A small machine vise grips steel work between two identical replaceable faces, one on each jaw. Design that face.

- Seat: flat, 75 mm wide and 16.5 mm high, from a ledge up to the top of the jaw.
- The ledge reaches up to 3.8 mm out from the seat and must not stand proud of the gripping face.
- Fixing: two M5 x 10 countersunk screws, 90 degree heads of 9.3 mm, into tapped holes 41 mm apart at mid-height. They need at least 6 mm of thread in the jaw, and their heads must not touch the work.
- Load: 3 kN of clamping, 5.2 kN at worst, on rough or oily steel that must not slip up or sideways.
- 40,000 a year.

The face has to bite steel without wearing smooth, so it is C45, hardened to 45 to 52 HRC. At 40,000 a year, blanking from 4 mm strip and coining the pattern in one stroke suit it better than cutting grooves. Grinding after hardening brings it to 3.8 mm, so the ledge never stands proud.

Vee grooves 0.4 mm deep cross at 30 degrees either side of the plate's length, 2.5 mm apart. They leave diamonds whose edges resist slip both upward and sideways.

The countersinks open to 11 mm, so the 9.3 mm heads sit 0.3 mm below the face. They are 2.75 mm deep and leave a land of about 1 mm under the cone; a sharp edge there would crack in hardening or under the screw. The screws still reach 6.5 mm into the jaw.

CAD program (CadQuery, mm):

```python
"""Jaw plate."""

from math import radians, sin, tan
import cadquery as cq

JAW_W = 75
PLATE_T, PLATE_H = 3.8, 16.5
PLATE_HOLE_Y = (-20.5, 20.5)
SERRATION_PITCH, SERRATION_ANGLE, SERRATION_DEPTH = 2.5, 30, 0.4
SINK_D = 11
M5_CLEAR = 5.5


def serrated(height, thickness):
    """A strip of the jaws' width with crossed vee grooves; origin in the middle of that face, which looks along +Z."""
    step = SERRATION_PITCH / sin(radians(SERRATION_ANGLE))
    count = int((JAW_W + height / tan(radians(SERRATION_ANGLE))) / 2 / step)
    groove = (
        cq.Workplane("YZ")
        .polyline([(0, -SERRATION_DEPTH), (1, 1 - SERRATION_DEPTH), (-1, 1 - SERRATION_DEPTH)])
        .close()
        .extrude(JAW_W / 2, both=True)
    )
    strip = cq.Workplane("XY").box(JAW_W, height, thickness).translate((0, 0, -thickness / 2))
    for angle in (SERRATION_ANGLE, -SERRATION_ANGLE):
        turned = groove.rotate((0, 0, 0), (0, 0, 1), angle).val()
        grooves = (
            cq.Workplane("XY")
            .rarray(step, 1, 2 * count + 1, 1)
            .eachpoint(lambda loc: turned.moved(loc))
        )
        strip = strip.cut(grooves)
    return strip


plate = (
    serrated(PLATE_H, PLATE_T)
    .copyWorkplane(cq.Workplane("XY"))
    .pushPoints([(x, 0) for x in PLATE_HOLE_Y])
    .cskHole(M5_CLEAR, SINK_D, 90)
)

result = plate
```
